- Joins a drone's landing leg to its skid at a right angle.
- Datum: the skid's axis, where the leg's axis meets it.
- Skid: 20 mm tube that passes straight through; it has a 3.4 mm hole on the side away from the leg and must be locked against sliding and turning.
- Leg: tube, 20 mm outside and 18 mm inside, cut square 15 mm from the datum. It has a 3.4 mm cross hole, parallel to the skid, 27 mm from the datum.
- Foam sleeves on the skid start 30 mm to one side; they keep the skid's axis 20 mm above the ground.
- Loads: up to 300 N of push toward the leg and 160 N of pull.
- Mud, stubble and pesticide.
- 2,000 a year.

The push should go straight from tube to fitting, not through a bolt. The leg's end stands on a shoulder; 300 N on the tube's 60 mm² of wall is only 5 MPa. A 17.6 mm spigot, 28 mm long, fills the leg's bore and keeps it upright, and one M3 cross bolt takes the pull.

With a ring, a shoulder and a spigot in one piece, and 2,000 needed a year, I die-cast it in A380. A core hollows the spigot, so that its wall is about as thick as the ring's and the metal sets evenly.

The ring is 27 mm across and 24 mm long, which stays clear of the foam and of the ground. It is bored to 20.1 mm. An M3 thread through its underside takes a short screw that enters the skid's hole and locks it.

The part in build123d (millimetres):

```python
"""Skid tee."""

import functools
import math
from build123d import *

DOWN = (Align.CENTER, Align.CENTER, Align.MAX)
CLEAR = {3: 3.4, 4: 4.5}  # clearance holes of M3 and M4
CAST_DRAFT = 2  # die castings


def tan(angle):
    return math.tan(math.radians(angle))


LEG_D = 20
LEG_WALL = 1
LEG_BORE = LEG_D + 0.1
TEE_D, TEE_L, TEE_SHOULDER, TEE_SPIGOT, TEE_BOLT, TEE_CORE = 27, 24, 15, 28, 27, 11


def turned(*points):
    """A body of revolution about z through (radius, z) points."""
    with BuildPart() as body:
        with BuildSketch(Plane.XZ):
            Polygon(*points, align=None)
        revolve(axis=Axis.Z)
    return body.part


def cross_hole(diameter, length, align=Align.CENTER):
    """A hole along y."""
    with BuildPart() as hole:
        Cylinder(diameter / 2, length, rotation=(-90, 0, 0), align=(Align.CENTER, Align.CENTER, align))
    return hole.part


def tee_core():
    top = TEE_SHOULDER + TEE_SPIGOT
    return turned((0, TEE_SHOULDER), (TEE_CORE / 2 - 0.5, TEE_SHOULDER), (TEE_CORE / 2 + 0.7, top), (0, top))


@functools.cache
def tee_casting():
    top, spigot, lean = TEE_SHOULDER + TEE_SPIGOT, LEG_D / 2 - LEG_WALL - 0.2, TEE_L / 2 * tan(CAST_DRAFT)
    with BuildPart() as tee:
        add(turned((0, 0), (LEG_D / 2, 0), (LEG_D / 2, TEE_SHOULDER), (spigot, TEE_SHOULDER), (spigot, top - 1), (spigot - 1, top), (0, top)))
        with Locations(Rot(90, 0, 0)):
            add(turned((0, -TEE_L / 2), (TEE_D / 2 - lean, -TEE_L / 2), (TEE_D / 2, 0), (TEE_D / 2 - lean, TEE_L / 2), (0, TEE_L / 2)))
            add(turned((0, -TEE_L / 2), (LEG_D / 2 - 0.2, -TEE_L / 2), (LEG_D / 2 - 0.9, 0), (LEG_D / 2 - 0.2, TEE_L / 2), (0, TEE_L / 2)), mode=Mode.SUBTRACT)
        add(tee_core(), mode=Mode.SUBTRACT)
    return tee.part


with BuildPart() as tee:
    add(tee_casting())
    add(cross_hole(LEG_BORE, TEE_L), mode=Mode.SUBTRACT)
    with Locations((0, 0, TEE_BOLT)):
        add(cross_hole(CLEAR[3], LEG_D), mode=Mode.SUBTRACT)
    Cylinder(3 / 2, TEE_D, align=DOWN, mode=Mode.SUBTRACT)  # the screw that locks the skid

result = tee.part
```
